- The part is the right half of a toy dinosaur's tail, which wags as the toy walks.
- Datum: the tail's upright pivot axis, x rearward, height 0 at the underside of the lever's tang.
- The tang is 3 mm wide and lies on the centre plane. It is 4.3 mm high at x = 5.6 and 3.0 mm high at x = 8.2.
- Two cross bars on the tang, 4 mm wide and 2 mm high, lie at x = 6.8 to 7.6 and 8.85 to 9.65. They must hold the tail both ways along x.
- The left half meets it on the centre plane, with a pin 1.4 mm across and 1.8 mm long at x = 15.1, height −4.3.
- The body's opening at x = 3.6 is about 10.5 mm wide.
- Swing: 10° each way; the tip must move at least 5 mm in all.
- Children will push it aside. It should be see-through, with no paint.
- 200,000 a year.

At 10° each way, 5 mm of movement needs a tip at least 2.5/sin 10° = 14.4 mm from the pivot. I put it at 22.8 mm, which moves nearly 8 mm and gives the tail a natural taper.

The half is moulded in clear ABS with a 1.1 mm wall and drawn sideways. ABS also bonds well to the other half.

Two bulkheads, 1 mm thick, are notched to fit the tang at x = 5.6 and 8.2. Two notches 2.6 mm apart keep the tail in line with its lever. The second bulkhead stands between the cross bars. Its notch is 3 mm wide and the bars are 4 mm, so the tail can slide neither off nor into the body.

The root starts 2.6 mm behind the pivot, inside the body's opening, so no gap shows. It is about 8 mm wide, which leaves room to swing.

A 3.2 mm boss takes the locating pin with only 0.02 mm play, as the joint is glued.

The part in build123d (millimetres):

```python
"""Right tail, drawn where it sits in the toy: the pivot axis stands at x = 28.4, y = 0, and the underside of the tang lies at z = 27.6."""

import math
from bisect import bisect
from functools import cache
from itertools import accumulate
from typing import NamedTuple
from build123d import *

class Skin(NamedTuple):
    """A sculpted half shell that rises from its rim along the plane's normal, the way its mould opens."""

    rows: tuple  # place along x, low edge, high edge, rim, crown, fullness toward the low and the high edge
    ends: tuple  # depth over which each end is rounded shut; 0 leaves it open
    wall: float
    plane: Plane
    step: float = 2  # between sections
    peak: float = 0.5  # where the crown lies between the edges
    swells: tuple = ()  # x, across, half length, half width, slant, height, fullness


DRAFT = 1
SEAT_DRAFT = 0.6
GLUE_GAP = 0.02
FLANK = 12.3
TAIL = Skin(
    (
        (30, 25.9, 34.4, 0, 3.7, 2.1, 2.1),
        (33, 24.9, 34.3, 0, 4.2, 2.1, 2.1),
        (37.5, 22.2, 32.2, 0, 4.5, 2.1, 2.1),
        (44, 18.6, 26.9, 0, 3.9, 2.1, 2.1),
        (51.2, 14.1, 19.8, 0, 2.4, 2.1, 2.1),
    ),
    (0, 2.5), 1.1, Plane.XZ, step=1.3,
)
TAIL_ROOT_X = 31
DOWEL_D, DOWEL_L, DOWEL_BOSS_D = 1.4, 1.8, 3.2
TAIL_DOWELS = ((43.5, 23.3),)
PIVOT_X = (-19.4, 28.4)
TANG_Z = 27.6
TANG_W = 3
BULKHEADS, BULKHEAD_T = ((5.6, 31.9), (8.2, 30.6)), 1  # from the pivot, and the top of the tang there


def polar(radius, angle, about=(0, 0)):
    return about[0] + radius * math.cos(math.radians(angle)), about[1] + radius * math.sin(math.radians(angle))


def bearing(a, b):
    return math.degrees(math.atan2(b[1] - a[1], b[0] - a[0]))


def between(rows, x):
    """The row at x, on curves that pass through the given rows and never overshoot them."""
    k = min(max(bisect([r[0] for r in rows], x) - 1, 0), len(rows) - 2)
    h = rows[k + 1][0] - rows[k][0]
    t, row = (x - rows[k][0]) / h, []
    for i in range(1, len(rows[0])):
        rates = [(b[i] - a[i]) / (b[0] - a[0]) for a, b in zip(rows, rows[1:])]
        slopes = [rates[0], *(2 * p * q / (p + q) if p * q > 0 else 0 for p, q in zip(rates, rates[1:])), rates[-1]]
        row.append((1 + 2 * t) * (1 - t) ** 2 * rows[k][i] + t * (1 - t) ** 2 * h * slopes[k] + t * t * (3 - 2 * t) * rows[k + 1][i] + t * t * (t - 1) * h * slopes[k + 1])
    return row


def profile(skin, x, inset=0):
    """Low edge, high edge, rim, crown and fullness at x, moved in by inset. A room reaches past the rim."""
    row, ahead = between(skin.rows, x), between(skin.rows, x + 0.1)
    low, high, rim, crown = (row[i] + way * inset * math.hypot(1, (ahead[i] - row[i]) / 0.1) for i, way in enumerate((1, -1, 0, -1)))
    rim -= 0.3 * bool(inset)
    middle = low + skin.peak * (high - low)
    for depth, within in zip(skin.ends, (x - skin.rows[0][0], skin.rows[-1][0] - x)):
        if depth and within < depth:
            share = math.sqrt(1 - ((depth - within) / (depth - inset)) ** 2)
            low, high, crown = middle + (low - middle) * share, middle + (high - middle) * share, rim + (crown - rim) * share
    return low, high, rim, crown, row[4], row[5]


def spaced(points, count, bends=0):
    """Places along a run of points at even steps; with bends, closer where it turns."""
    legs = [[v - u for u, v in zip(a, b)] for a, b in zip(points, points[1:])]
    turns = [0, *(abs(math.atan2(a[0] * b[1] - a[1] * b[0], a[0] * b[0] + a[1] * b[1])) for a, b in zip(legs, legs[1:]))]
    run = [0, *accumulate(math.hypot(*leg) + bends * turn for leg, turn in zip(legs, turns))]
    spots = [(min(bisect(run, s := run[-1] * k / count), len(legs)) - 1, s) for k in range(count + 1)]
    return [[u + d * (s - run[i]) / (run[i + 1] - run[i]) for u, d in zip(points[i], legs[i])] for i, s in spots]


def section(skin, x, inset=0):
    """Points from the low edge over the crown to the high edge; both sides lean in by the draft."""
    low, high, rim, crown, *fullness = profile(skin, x, inset)
    middle, rise, sides = low + skin.peak * (high - low), crown - rim, []
    for i, (edge, full) in enumerate(zip((low, high), fullness)):
        steep = min(math.hypot(1, (profile(skin, x + 0.002, inset)[i] - edge) / 0.002), 4)
        lean = math.copysign(math.tan(math.radians(DRAFT * 1.2)) * steep * rise, edge - middle)
        rays = [(math.cos(k * math.pi / 240), math.sin(k * math.pi / 240)) for k in range(121)]
        arc = [(c / (size := (abs(c) ** full + s**full) ** (1 / full)), s / size) for c, s in rays]
        sides.append(spaced([(middle + (edge - middle - lean * up) * out, up * rise) for out, up in arc], 16 if skin.swells else 11, rise / 2))
    points = []
    for across, up in sides[0] + sides[1][-2::-1]:
        fade = min(up / rise / 0.7, 1)
        for at_x, at_across, long, wide, slant, height, full in skin.swells:
            u, v = polar(math.hypot(x - at_x, across - at_across), bearing((at_x, at_across), (x, across)) - slant)
            height *= 1 - inset / 4 * (height > 0)
            up += height * fade**2 * (3 - 2 * fade) * min(rise / 3, 1) * max(1 - math.hypot(u / long, v / wide) ** (2 * full), 0) ** 2
        points.append(skin.plane.from_local_coords((x, across, rim + up)))
    return points


def stations(skin, inset=0):
    """Where the sections stand: at even steps along the outline, so closer at round ends."""
    first, last = (x + way * (inset + depth / 100 if depth else -0.3 * inset) for x, way, depth in zip((skin.rows[0][0], skin.rows[-1][0]), (1, -1), skin.ends))
    fine = [first + (last - first) * (1 - math.cos(k * math.pi / 200)) / 2 for k in range(201)]
    edges = [(x, *(v / 1.5 for v in profile(skin, x, inset)[:2])) for x in fine]
    return [p[0] for p in spaced(edges, round(sum(map(math.dist, edges, edges[1:])) / skin.step))]


def lofted(skin, inset=0):
    """The solid half; with inset, the room inside it."""
    wires = []
    for x in stations(skin, inset):
        points = section(skin, x, inset)
        wires.append(Wire([Edge.make_spline(points, parameters=list(range(len(points)))), Edge.make_line(points[-1], points[0])]))
    return Solid.make_loft(wires)


def rod(at, start, end, d, draft=DRAFT):
    """A round boss or hole across the toy, d at y = start and wider toward y = end."""
    plane = Plane((at[0], start, at[1]), x_dir=(0.6, 0, 0.8), z_dir=(0, end - start, 0))
    return Solid.make_cone(d / 2, d / 2 + abs(end - start) * math.tan(math.radians(draft)), abs(end - start), plane)


def slab(xs, zs, start, end, draft=DRAFT):
    """A rib or window across the toy, of these sizes at y = start and larger toward y = end."""
    grow = abs(end - start) * math.tan(math.radians(draft))
    corners = lambda y, g: [(xs[0] - g, y, zs[0] - g), (xs[1] + g, y, zs[0] - g), (xs[1] + g, y, zs[1] + g), (xs[0] - g, y, zs[1] + g)]
    return Solid.make_loft([Wire.make_polygon(corners(start, 0)), Wire.make_polygon(corners(end, grow))], ruled=True)


def dowel_hole(at, play):
    """The hole for the left half's locating pin, before the right half is mirrored."""
    return rod(at, -DOWEL_L - 0.4, 1, DOWEL_D + play, SEAT_DRAFT)


TAIL_PLANE = Plane((TAIL_ROOT_X, 0, 0), z_dir=(1, 0.05, 0))


def wagging_shell(skin, end, mouth, dowels):
    """Half of the head or tail, with two notched bulkheads that key its lever."""
    with BuildPart() as room:
        add(lofted(skin, skin.wall))
        add([rod(at, 0.5, -FLANK, DOWEL_BOSS_D) for at in dowels], mode=Mode.SUBTRACT)
        for reach, top in BULKHEADS:
            x = PIVOT_X[end] + (2 * end - 1) * reach
            bulkhead = slab((x - BULKHEAD_T / 2, x + BULKHEAD_T / 2), (TANG_Z - 10, top + 10), 0.5, -FLANK, SEAT_DRAFT)
            add(bulkhead - slab((x - 1, x + 1), (TANG_Z, top), -TANG_W / 2, 1, 0), mode=Mode.SUBTRACT)
    with BuildPart() as shell:
        add(lofted(skin))
        split(bisect_by=mouth)
        add(room.part, mode=Mode.SUBTRACT)
    return shell.part


@cache
def tail_shell():
    return wagging_shell(TAIL, 1, TAIL_PLANE, TAIL_DOWELS)


shell = tail_shell()
dowels = TAIL_DOWELS

with BuildPart() as half:
    add(shell)
    add([dowel_hole(at, GLUE_GAP) for at in dowels], mode=Mode.SUBTRACT)
    mirror(about=Plane.XZ, mode=Mode.REPLACE)

result = half.part
```
